If a child holds the toy's leg, the output gear must slip on this piece, either way round, at about 0.077 N m. Positions run along the axis from the gear's notched face, minus toward the gear.

- Gear: polyamide, 6.4 mm bore, from 0 to -5.3 mm. Its face has six radial notches with 45-degree flanks, 0.7 mm deep, between radii 4.1 and 6.9 mm.
- Spring: inside 6.3 mm, from -5.3 to -16.1 mm. It presses the gear with 8.8 N, and 9.6 N when slipping.
- The spring rests on a bought crescent ring, 0.7 mm thick, for a 6 mm shaft with a 5.3 mm groove.
- Bearings: 6.2 mm bores in ABS, from -18.7 to -17.1 mm and from 1.6 to 2.8 mm.
- A 2.5 mm square steel shaft is pushed through from the plus end and takes the torque.
- Keep within 8.5 mm of the axis.
- Yearly need: 20,000. Speed: up to 68 rpm.

I make sleeve, journals and clutch face as one acetal moulding; acetal slides well on the polyamide gear and in the ABS bores.

Six dogs with 45-degree flanks hang from a 13.6 mm flange, at a mean radius of 5.5 mm. With friction of 0.15 the slip torque is 9.6 N × 5.5 mm × 1.15/0.85 = 0.071 N m, and the spring's rubbing end adds about 0.005. Equal flanks make it slip alike both ways. The dogs reach 0.6 mm into the gear, which leaves 0.1 mm at the notches' floor, so the flanks seat fully.

The sleeve grows from 6 mm at the ring's groove to 6.3 mm at the flange. That is the mould's draft, and it brings the gear's play down to 0.1 mm at its notched face. The square hole fits the shaft closely over only the last 6 mm at the flange end, with a lead-in; the rest widens, so the long core pin can be drawn.

The part in build123d (millimetres):

```python
"""Clutch hub. Sleeve, ring groove and dog flange; z = 0 is the output gear's notched face, which lies at OUTPUT_X[1] in the toy."""

from build123d import *

PRESS = 0.05
FIT = 0.1
LEAD_IN = 0.3
OUTPUT_X = (15.8, 21.1)
SHAFT_AF = 2.5
SHAFT_R = 0.3
SLEEVE_D, SLEEVE_SEAT_D, SLEEVE_X = 6, 6.3, (2.7, 23.8)  # its journals, and where the gear sits
SLEEVE_GRIP = 6  # length of its fit on the shaft
CLUTCH_D, CLUTCH_T = 13.6, 1.3
DOGS, DOG_RADII, DOG_TOP, DOG_LIFT = 6, (4.3, 6.7), 0.6, 0.6  # flanks of 45 degrees
RING_GROOVE_D = 5.3
RING_T = 0.7
RING_X = 4.3


def turned(*points):
    """The body of revolution about z of an outline of (radius, z)."""
    with BuildPart() as body:
        with BuildSketch(Plane.XZ):
            Polygon(*points, align=None)
        revolve(axis=Axis.Z)
    return body.part


def about(middle, width):
    return middle - width / 2, middle + width / 2


def box_outline(xs, ys, radius=0):
    with BuildSketch() as outline:
        with Locations((sum(xs) / 2, sum(ys) / 2)):
            Rectangle(abs(xs[1] - xs[0]), abs(ys[1] - ys[0]))
        if radius:
            fillet(outline.vertices(), radius)
    return outline.sketch


def square(across_flats):
    return box_outline(about(0, across_flats), about(0, across_flats), SHAFT_R)


def flare(*sections):
    """Opens a square hole out through these sizes across flats, each at its z."""
    loft([Pos(Z=z) * square(across_flats) for across_flats, z in sections], ruled=True, mode=Mode.SUBTRACT)


def dogs(spare=0.0):
    """The clutch's dogs, which hang from the hub's flange into the gear's face at z = 0; with spare, their notches."""
    tip, root = DOG_TOP / 2, DOG_TOP / 2 + DOG_LIFT + FIT
    with BuildPart() as dog:
        with BuildSketch(Plane.YZ.offset(DOG_RADII[0] - 2 * spare)):
            Polygon((-root, FIT), (spare - tip, -DOG_LIFT - spare), (tip - spare, -DOG_LIFT - spare), (root, FIT), align=None)
        extrude(amount=DOG_RADII[1] - DOG_RADII[0] + 4 * spare)
    return [place * dog.part for place in PolarLocations(0, DOGS).local_locations]


start, groove, end = (x - OUTPUT_X[1] for x in (SLEEVE_X[0], RING_X + RING_T, SLEEVE_X[1]))
r, neck, width, face = SLEEVE_D / 2, RING_GROOVE_D / 2, RING_T + PRESS, FIT + CLUTCH_T
fit, relieved = SHAFT_AF + PRESS, end - SLEEVE_GRIP - start
with BuildPart() as hub:
    add(turned((0, start), (r - LEAD_IN, start), (r, start + LEAD_IN), (r, groove - width), (neck, groove - width), (neck, groove), (r, groove),
               (SLEEVE_SEAT_D / 2, FIT), (CLUTCH_D / 2, FIT), (CLUTCH_D / 2, face), (r, face), (r, end - LEAD_IN), (r - LEAD_IN, end), (0, end)))
    add(dogs())
    extrude(Pos(Z=start) * square(fit), end - start, mode=Mode.SUBTRACT)
    flare((fit, start + relieved), (fit + LEAD_IN, start))  # draft
    flare((fit, end - 2 * LEAD_IN), (fit + 2 * LEAD_IN, end))  # lead-in

result = hub.part
```
